Stops a plug-in switch being turned ON before its clamp grips the busway.

- Datum: a fixed 6 mm guide pin on the end wall. "Back" is toward the duct.
- Upper pin: 6 mm, on the handle's hub, 19.4 mm from the hub's axis. That axis is 88 mm above the guide pin. At OFF the upper pin is 19.3 mm back and 85.6 mm up; at ON 1.7 mm back and 68.6 mm up.
- Both pins leave 3.4 mm for the link's thickness.
- Hub boss: 25 mm diameter, in the link's plane.
- Clamp arm's stop plate: when released, its top is 16 mm below the guide pin and its rear edge 5.5 mm in front. The link must land on it. Lifted and drawn 7 mm, the edge is 13.4 mm in front. The clamp grips only after 8.5 mm, with the edge 14.9 mm in front, and there the link must pass.
- Load: 150 N on the handle's front eye, 104.5 mm from the hub's axis, gives about 825 N along the link, whose line passes 19 mm from that axis when blocked.
- Indoor. 3,000 a year.

The hub pushes the link down about 19 mm on the way to ON, and the clamp arm either blocks its lower end or lets it by. A flat strip does this: 3 mm S355, laser cut and zinc plated, with 0.4 mm of play on its pins.

The width decides the interlock. At 18 mm, the lower front corner swings to 12.8 mm in front of the guide pin. That overlaps the released arm by about 7 mm, yet just clears the arm once drawn 7 mm. A 20 mm strip would catch it. The clamp grips only after 8.5 mm, so over the last 1.5 mm of draw the switch can be turned ON with the clamp hooked but still loose. That misses the brief. The rear edge of the arm's stop plate must move 1.5 mm back, to 4 mm in front of the guide pin when released. Drawn 8.5 mm, it then stands 13.4 mm in front, and the link passes with about 0.6 mm to spare. Over that last 0.6 mm of draw the switch can still be turned ON. The link does not prove that the draw screw is tight, so the mounting instructions must have it tightened first.

At OFF the end stands about 6 mm above the arm. The guide slot is 6.2 mm wide and runs 1 mm past the pin at OFF.

At the top the strip narrows to a 12 mm eye, tapering over 24 mm on the hub's side. At full width it would hit the boss, which comes within 6.9 mm of the link's centre line.

Beside the slot 11.8 mm of width remains. Buckling needs π² × 206,000 × (11.8 × 3³ / 12) / 99² = 5.5 kN, far above 825 N.

The part in OpenSCAD (millimetres):

```openscad
// Safety link. Origin: the upper pin's axis, on the face away from the end wall.
// x runs down the link to the guide pin, y toward the duct, z toward the end wall.
// HUB and LINK_GUIDE are places on the end wall, as [back, up].

$fn = 96;

PLATE = 3;  // the strip's thickness
PLAY = 0.2;
PIN_D = 6;
PIN_HOLE = PIN_D + PLAY;
HUB = [-85, 130];
HANDLE_TILT = 39;
LINK_PIN = [13.5, -14];
LINK_GUIDE = [-85, 42];
LINK_W = 18;
CORNER_R = 1.5;
eps = 0.01;

function turned(p, angle) = [
    p.x * cos(angle) - p.y * sin(angle),
    p.x * sin(angle) + p.y * cos(angle)
];

LINK_TOP = HUB + turned(LINK_PIN, HANDLE_TILT);
LINK_WAY = LINK_GUIDE - LINK_TOP;

reach = norm(LINK_WAY);
half = LINK_W / 2;

module slot(start, end, width) {
    hull()
        for (p = [start, end])
            translate(p) circle(d = width);
}

module outline() {
    hull() {
        polygon([[0, 6], [0, -6], [24, -half], [8, half]]);
        for (side = [-1, 1])
            translate([reach + 11 - CORNER_R, side * (half - CORNER_R)])
                circle(CORNER_R);
    }
    circle(6);
}

difference() {
    linear_extrude(PLATE) outline();
    translate([0, 0, -eps])
        linear_extrude(PLATE + 2 * eps) {
            circle(d = PIN_HOLE);
            slot([44, 0], [reach + 1, 0], PIN_HOLE);
        }
}
```
